Owners haul our pool cleaner to the edge by its cable, with up to 100 N. The cable's plug only pushes into its socket, so something has to hold it there and pass the pull to the chassis.

The plug has a 24 mm shoulder, and behind it a 13 mm sleeve that leads straight out. Two chassis bosses, 9 mm across and prepared for 4.2 mm screws, stand 19 mm to either side of the cable's axis. Their ends lie 0.2 mm beyond the shoulder. Foam overhead, which reaches out past the sleeve's end, and a side plate underneath leave a height of 28 mm, centred on the cable's axis; the notch in the foam is 56 mm wide.

The part goes on after the plug, with 15 m of cable attached, and a repairer must be able to take it off. It stays wet all season, and we need 10,000 a year.

With the cable already fitted, a closed ring can't be threaded on. So this is a fork: a plate of 52 x 24 x 3.5 mm with a slot 13.6 mm wide that drops over the cable outside the foam, slides in along the sleeve and catches the shoulder. The 0.2 mm gap lets the screws pull the plate onto the bosses without straining the plug.

Glass-filled polypropylene is stiff and hardly takes up water. Injection moulding gives the whole shape in a plain two-part mould.

The weak section is the bridge above the slot, about 5 mm high. If the screws gave no clamping at all, 100 N would bend it to nearly 60 MPa, against a strength of some 75. That is close enough to call for a pull test. Two collars, 2 mm deep, fit over the bosses, so a sideways tug doesn't load the screws.

The part in FreeCAD (millimetres):

```python
"""Cable clip. A fork behind the shoulder of the lead's plug: it keeps the plug in its socket, and leads the cable's pull into the chassis.

The origin is the robot's: the cable's axis runs out along +x at y = -14, z = 123, the chassis bosses end at x = 179, and z is up.
"""

import math
import FreeCAD as App
import Part
from FreeCAD import Vector

BOTH = (1, -1)
DRAFT = 1
CLEAR = {3.5: 3.9, 4.2: 4.6, 4: 4.5, 6: 6.4}
WEB_X = (179, 182)
CABLE_Y = -14
CABLE_Z = 123
CABLE_SLEEVE = (13, 42)
CLIP, CLIP_REACH = (52, 24, 3.5), 19


def tan(degrees):
    return math.tan(math.radians(degrees))


def boss(d, start, end, spots, draft=DRAFT):
    """Round posts along x, d across at start and drawing in toward end."""
    h = abs(end - start)
    tip = d / 2 - h * tan(draft)
    return [Part.makeCone(d / 2, tip, h, Vector(start, y, z), Vector(end - start, 0, 0)) for y, z in spots]


def rounded(w, h, r, x):
    """A rectangle with round corners, square to x and centred on the cable."""
    def at(y, z):
        return Vector(x, CABLE_Y + y, CABLE_Z + z)

    a, b = w / 2, h / 2
    k = r * (1 - math.sqrt(0.5))
    corners = [
        (at(a, b - r), at(a - k, b - k), at(a - r, b)),
        (at(r - a, b), at(k - a, b - k), at(-a, b - r)),
        (at(-a, r - b), at(k - a, k - b), at(r - a, -b)),
        (at(a - r, -b), at(a - k, k - b), at(a, r - b)),
    ]
    edges = []
    for i, corner in enumerate(corners):
        edges.append(Part.Arc(*corner).toShape())
        edges.append(Part.LineSegment(corner[2], corners((i + 1) % 4)[0] if callable(corners) else corners[(i + 1) % 4][0]).toShape())
    return Part.Wire(edges)


def fork(w, bottom, x):
    """A slot square to x, round about the cable and open at the bottom."""
    r = w / 2
    left, right = CABLE_Y - r, CABLE_Y + r
    return Part.Wire([
        Part.LineSegment(Vector(x, right, bottom), Vector(x, right, CABLE_Z)).toShape(),
        Part.Arc(Vector(x, right, CABLE_Z), Vector(x, CABLE_Y, CABLE_Z + r), Vector(x, left, CABLE_Z)).toShape(),
        Part.LineSegment(Vector(x, left, CABLE_Z), Vector(x, left, bottom)).toShape(),
        Part.LineSegment(Vector(x, left, bottom), Vector(x, right, bottom)).toShape(),
    ])


CLIP_SCREWS = [(CABLE_Y + s * CLIP_REACH, CABLE_Z) for s in BOTH]

(length, height, t), face, slot = CLIP, WEB_X[0], CABLE_SLEEVE[0] + 0.6
d = t * tan(DRAFT)

plate = Part.makeLoft([rounded(length, height, 6, face), rounded(length - 2 * d, height - 2 * d, 6 - d, face + t)], True, True)
clip = plate.multiFuse(boss(12.6, face, face - 2, CLIP_SCREWS)).removeSplitter()

for hole in boss(9.2, face, face - 2, CLIP_SCREWS, -3) + boss(CLEAR[4.2], face, face + t, CLIP_SCREWS, -DRAFT):
    clip = clip.cut(hole)

bottom = CABLE_Z - height
clip = clip.cut(Part.makeLoft([fork(slot, bottom, face), fork(slot + 2 * d, bottom, face + t)], True, True))

result = clip.removeSplitter()
Part.show(result)
```
